- **Job:** the frame of a hand-operated press that pushes a tapered stud out of its eye.
- **Datum:** the stud's axis, where it crosses the eye's boot-side face. Up is towards the stud's end.
- **Eye, resting on the frame:** 60 mm across, up to 35 mm thick, edges rounded 5 mm. The frame slides on from one side.
- **Below the eye:** neck 42 mm across for 12 mm, then a rubber boot flaring at 45 degrees.
- **Screw on the axis:** Tr 22 x 3, right hand. Its full thread runs from 7 to 77.5 mm below a 24.5 mm collar; its tip is 87.5 mm below the collar. The tip must travel from 20 to 60 mm high on full thread, and be stopped above 10 mm.
- **Tether:** a link of 3.5 mm wire with a 5 mm opening hooks on at the back; 880 N, any direction.
- **Load:** 71 kN between screw and eye, without lasting bend.
- **Room:** 90 mm wide, 110 mm front to back.
- **Conditions:** salt, grease, oily rag; held in one hand.
- **Supply:** 3,000 a year; no grinding.

The 71 kN runs round an open C, so bending decides. Just behind the slot, the fork sees 71 kN x 30 mm / (77 x 18² / 6) = about 510 MPa. The wall sees more: 27 mm high it is about 52 mm wide and 28 mm deep, so bending and pull give 71 kN x 55 mm / (52 x 28² / 6) + 71 kN / (52 x 28) = about 620 MPa. I choose 42CrMo4 at 44 HRC, which yields at about 1,230 MPa.

- **Fork:** 18 mm thick at the root and just under 10 mm at the tips before chamfering, so that it slides in easily. The 43 mm slot centres the neck; a 45-degree chamfer beneath it clears the boot.
- **Wall:** 41 mm behind the axis, 11 mm clear of the eye. It narrows upwards to 34 mm to save mass.
- **Boss:** from 73.5 to 99.5 mm high. The tip then travels from 19 to 63.5 mm on full thread, and the collar stops it at 12 mm.
- **Lug:** 4 mm thick, to pass the link's opening.

At this volume I drop forge it, with the dies parting on the plane of symmetry. The slot is an undercut and is milled. The thread is cut before hardening, as it can't be ground afterwards. Blackening holds oil.

The model, in FreeCAD:

```python
"""Body. The screw's axis is Z, upwards; z = 0 is the sole, 18 mm below the brief's datum. The fork opens toward -Y."""

import FreeCAD as App
import Part
from FreeCAD import Vector
from math import cos, degrees, radians, tan

DRAFT = 5
EDGE_R, BLEND_R = 2.5, 10  # forged edges, and the blend of the boss into the bridge
FLASH_LINE = 0.2
FORK_W = 77
FORK_T = 18  # at the root
SOLE_Y, SOLE_SLOPE = 25, 12  # from here the sole rises, so that the prongs taper to their tips
FORK_STOCK = 4  # on sole and fork face, at the parting
SLOT_W = 43
SLOT_CHAMFER, CHAMFER_Y = 6, 3  # under the slot, set back so that it clears the joint's boot where the fork is thick
TIP_Y = -16.5  # prong ends, at the parting
BEVEL_Y, BEVEL = 5.5, 28  # start and angle of the prongs' bevels
WALL_Y, WALL_STOCK = 41, 1.5  # the wall's depth behind the screw
ROOT_R, FORGED_ROOT_R = 16, 13  # between fork face and wall
WINDOW_TOP, THROAT_R = 75, 30  # the milled wall runs out into the throat
NECK_W, NECK_Z, NECK_R = 34, 68.5, 10
FLANK, FLANK_LEAN = 26, 18  # the flanks spread downward and fall toward the back
BOSS_D, BOSS_BOTTOM, BOSS_TOP, BOSS_STOCK = 35, 91.5, 117.5, 1.5
FRAME = [  # corners of the C at the parting: y, z, radius
    (59, -FORK_STOCK, 18),  # heel
    (68, 32, 100), (78, 87, 42),  # back, deepest behind the narrow neck
    (0, 118, 0), (0, 94, 0), (15, 89, 22),  # the bridge ends in the boss, with an arch under it
    (WALL_Y - WALL_STOCK, 62, 45),  # throat
]
LUG_Y, LUG_Z, LUG_D, LUG_HOLE = 71, 10, 16, 8  # the tether's eye, on the heel
LUG_T, LUG_EDGE_R, LUG_BLEND_R = 4, 1.5, 3  # thin enough to pass the quick link's opening
THREAD_D, PITCH, THREAD_ANGLE = 22, 3, 30
PITCH_D = THREAD_D - PITCH / 2
SCREW_ROOT_D, NUT_BORE_D, NUT_ROOT_D = 18.5, 19, 22.5
NUT_PLAY = 0.06
NUT_TURNS = 11
NUT_MOUTH_D = 22.8  # countersink
SOLE_RISE = tan(radians(SOLE_SLOPE))
NUT_START = BOSS_TOP - (NUT_TURNS - 1) * PITCH  # where the groove begins, on +X

ORIGIN = Vector(0, 0, 0)
X, Y, Z = Vector(1, 0, 0), Vector(0, 1, 0), Vector(0, 0, 1)


def polygon_face(*points):
    return Part.Face(Part.makePolygon([*points, points[0]]))


def to_yz(shape):
    """Turn a shape from the XY plane onto the YZ plane."""
    return shape.rotated(ORIGIN, Vector(1, 1, 1), 120)


def directions(corners, i):
    """The directions of an outline before and after a corner."""
    before, here, after = [Vector(x, y, 0) for x, y, _ in (corners[i - 1], corners[i], corners[(i + 1) % len(corners)])]
    return (here - before).normalize(), (after - here).normalize()


def rounded_outline(corners, z=0):
    """The edges of a polygon through (x, y, radius) corners, parallel to the XY plane."""
    rounds = []
    for i, (x, y, radius) in enumerate(corners):
        point = Vector(x, y, z)
        a, b = directions(corners, i)
        half = a.getAngle(b) / 2
        reach = radius * tan(half)
        middle = point + (b - a).normalize() * (radius / cos(half) - radius)
        rounds.append((point - a * reach, middle, point + b * reach))
    edges = []
    for i, (start, middle, end) in enumerate(rounds):
        if corners[i][2]:
            edges.append(Part.Arc(start, middle, end).toShape())
        edges.append(Part.LineSegment(end, rounds[(i + 1) % len(rounds)][0]).toShape())
    return edges


def inset(corners, distance):
    """The corners of a counterclockwise outline, moved inward with their radii."""
    moved = []
    for i, (x, y, radius) in enumerate(corners):
        a, b = directions(corners, i)
        turn = a.cross(b).z
        step = (b - a) * (distance / turn)
        if radius:
            radius += -distance if turn > 0 else distance
        moved.append((x + step.x, y + step.y, radius))
    return moved


def drafted_prism(corners, height):
    """A prism that rises from the YZ plane, with flat and conical sides that have draft."""
    bottom = rounded_outline(corners)
    top = rounded_outline(inset(corners, height * tan(radians(DRAFT))), height)
    faces = [Part.Face(Part.Wire(bottom)), Part.Face(Part.Wire(top))]
    for low, high in zip(bottom, top):
        low_start, low_end = low.valueAt(low.FirstParameter), low.valueAt(low.LastParameter)
        high_start, high_end = high.valueAt(high.FirstParameter), high.valueAt(high.LastParameter)
        if isinstance(low.Curve, Part.Circle):
            side = Part.makeLine(low_start, high_start)
            angle = degrees(low.LastParameter - low.FirstParameter)
            faces.append(side.revolve(low.Curve.Center, low.Curve.Axis, angle))
        else:
            faces.append(polygon_face(low_start, low_end, high_end, high_start))
    shell = Part.makeShell(faces)
    shell.sewShape()
    return to_yz(Part.Solid(shell))


def tongue(width, height, taper=0):
    """A bar that rises from the XY plane and narrows upward. Its end is round about Z, and it runs toward -Y."""
    low = width / 2
    high = low - height * tan(radians(taper))
    end = polygon_face(ORIGIN, Vector(low, 0, 0), Vector(high, 0, height), Vector(0, 0, height)).revolve(ORIGIN, Z, 180)
    bar = polygon_face(
        Vector(-low, 0, 0), Vector(low, 0, 0), Vector(high, 0, height), Vector(-high, 0, height)
    ).extrude(Vector(0, -width, 0))
    return end.fuse(bar).removeSplitter()


def forged_boss(d, length):
    """The +X half of a round boss that rises from z = 0, with draft on both ends."""
    rise = d * tan(radians(DRAFT))
    cylinder = Part.makeCylinder(d / 2, 3 * length, Vector(0, 0, -length)).rotated(ORIGIN, Z, 180)  # seam on -X
    boss = polygon_face(
        Vector(0, d, 0), Vector(d, d, rise), Vector(d, d, length - rise), Vector(0, d, length)
    ).extrude(Vector(0, -2 * d, 0)).common(cylinder)
    return boss.makeFillet(EDGE_R, [edge for edge in boss.Edges if isinstance(edge.Curve, Part.Ellipse)])


def forged_lug():
    """The +X half of the tether's eye, which grows out of the heel."""
    lug = tongue(LUG_D, LUG_T / 2, DRAFT)
    rim = [edge for edge in lug.Edges if edge.BoundBox.ZMin > LUG_T / 4 and edge.BoundBox.YMax > -LUG_D / 2]
    return lug.makeFillet(LUG_EDGE_R, rim).rotated(ORIGIN, Y, 90).translated(Vector(0, LUG_Y, LUG_Z))


def blend(body, feature, radius):
    """Join a feature to the +X half of the body, with a fillet where they meet."""
    old_edges = Part.makeCompound(body.Edges + feature.Edges)

    def is_new(edge):
        middle = edge.valueAt((edge.FirstParameter + edge.LastParameter) / 2)
        return middle.x > 0.1 and old_edges.distToShape(Part.Vertex(middle))[0] > 1e-3

    joined = body.fuse(feature).removeSplitter()
    return joined.makeFillet(radius, [edge for edge in joined.Edges if is_new(edge)])


def thread_groove(root_d, mouth_d, width, start, turns):
    """Turns of a trapezoidal groove, width wide at the pitch diameter, that rises from z = start on +X."""
    taper = tan(radians(THREAD_ANGLE / 2)) / 2
    root, mouth = width / 2 - abs(root_d - PITCH_D) * taper, width / 2 + abs(mouth_d - PITCH_D) * taper
    helix = Part.makeHelix(PITCH, PITCH, PITCH_D / 2)
    section = Part.makePolygon([
        Vector(root_d / 2, 0, -root), Vector(mouth_d / 2, 0, -mouth),
        Vector(mouth_d / 2, 0, mouth), Vector(root_d / 2, 0, root),
        Vector(root_d / 2, 0, -root),
    ])
    turn = Part.Wire(helix.Edges).makePipeShell([section], True, True)
    return [turn.translated(Vector(0, 0, start + i * PITCH)) for i in range(turns)]


def make_forging():
    """The body as it leaves the dies."""
    web_top = FORK_T + FORK_STOCK
    shoulder_z = NECK_Z - (FORK_W - NECK_W) / 2 / tan(radians(FLANK))
    tip_z = (SOLE_Y - TIP_Y) * SOLE_RISE - FORK_STOCK
    side = [(TIP_Y, tip_z, 0), (SOLE_Y, -FORK_STOCK, BLEND_R), *FRAME,
            (WALL_Y - WALL_STOCK, web_top, FORGED_ROOT_R), (TIP_Y, web_top, 0)]
    front = Part.Face(Part.Wire(rounded_outline(
        [(-1, -FORK_W, 0), (FORK_W / 2, -FORK_W, 0), (FORK_W / 2, shoulder_z, NECK_R), (NECK_W / 2, NECK_Z, NECK_R),
         (NECK_W / 2, 2 * BOSS_TOP, 0), (-1, 2 * BOSS_TOP, 0)],
    ))).rotated(ORIGIN, X, 90).translated(Vector(0, WALL_Y, 0))
    boss = forged_boss(BOSS_D, BOSS_TOP + BOSS_STOCK - BOSS_BOTTOM).translated(Vector(0, 0, BOSS_BOTTOM))
    lug = forged_lug()

    forging = drafted_prism(side, FORK_W / 2 + 1)  # one half of the C

    # neck and flank
    lean = Vector(0, 1, -tan(radians(FLANK_LEAN))).normalize() * FORK_W
    forging = forging.common(front.translated(lean * -1).extrude(lean * 2))

    # the prong's bevel
    forging = forging.cut(
        Part.makeBox(FORK_W, FORK_W, 3 * web_top, Vector(0, -FORK_W / 2, -1.5 * web_top))
        .rotated(ORIGIN, Z, -BEVEL)
        .translated(Vector(FORK_W / 2, BEVEL_Y, 0))
    )
    forging = forging.makeFillet(EDGE_R, [edge for edge in forging.Edges if edge.BoundBox.XMin > 1])

    for feature, radius in ((boss, BLEND_R), (lug, LUG_BLEND_R)):
        forging = blend(forging, feature, radius)
    forging = forging.fuse(forging.mirror(ORIGIN, X))
    flash = Part.makeBox(
        4 * FORK_W, FORK_W, 4 * FORK_W,
        Vector(-2 * FORK_W, -(BOSS_D / 2 - FLASH_LINE) - FORK_W, -2 * FORK_W),
    )
    return forging.cut(flash)


forging = make_forging()
across = Vector(2 * FORK_W, 0, 0)
window = to_yz(Part.Face(Part.Wire(rounded_outline(
    [(-WALL_Y, FORK_T, 0), (WALL_Y, FORK_T, ROOT_R), (WALL_Y, WINDOW_TOP, THROAT_R), (-WALL_Y, WINDOW_TOP, 0)],
)))).translated(Vector(-FORK_W, 0, 0))
turns = thread_groove(NUT_ROOT_D, SCREW_ROOT_D, PITCH / 2 + NUT_PLAY, NUT_START, NUT_TURNS)

# sole, and the collar's stop
body = forging.common(
    polygon_face(
        Vector(-FORK_W, SOLE_Y, 0),
        Vector(-FORK_W, 3 * FORK_W, 0),
        Vector(-FORK_W, 3 * FORK_W, BOSS_TOP),
        Vector(-FORK_W, -FORK_W, BOSS_TOP),
        Vector(-FORK_W, -FORK_W, (SOLE_Y + FORK_W) * SOLE_RISE),
    ).extrude(across)
)

# fork face, root and wall
body = body.cut(window.extrude(across))

# slot
body = body.cut(tongue(SLOT_W, FORK_T))

# its chamfer
body = body.cut(
    tongue(SLOT_W + 2 * SLOT_CHAMFER, FORK_T, 45)
    .translated(Vector(0, CHAMFER_Y, 0))
    .rotated(ORIGIN, X, -SOLE_SLOPE)
    .translated(Vector(0, 0, SOLE_Y * SOLE_RISE))
)

# nut
mouth = Vector(0, 0, BOSS_TOP)
body = body.cut(Part.makeCylinder(NUT_BORE_D / 2, BOSS_TOP - WINDOW_TOP, mouth, Vector(0, 0, -1)))
body = body.cut(Part.makeCone(NUT_MOUTH_D / 2, 0, NUT_MOUTH_D / 2, mouth, Vector(0, 0, -1)))
for turn in turns:
    body = body.cut(turn)

# the tether's eye
body = body.cut(Part.makeCylinder(LUG_HOLE / 2, 2 * FORK_W, Vector(-FORK_W, LUG_Y, LUG_Z), X))

result = body
Part.show(result)
```
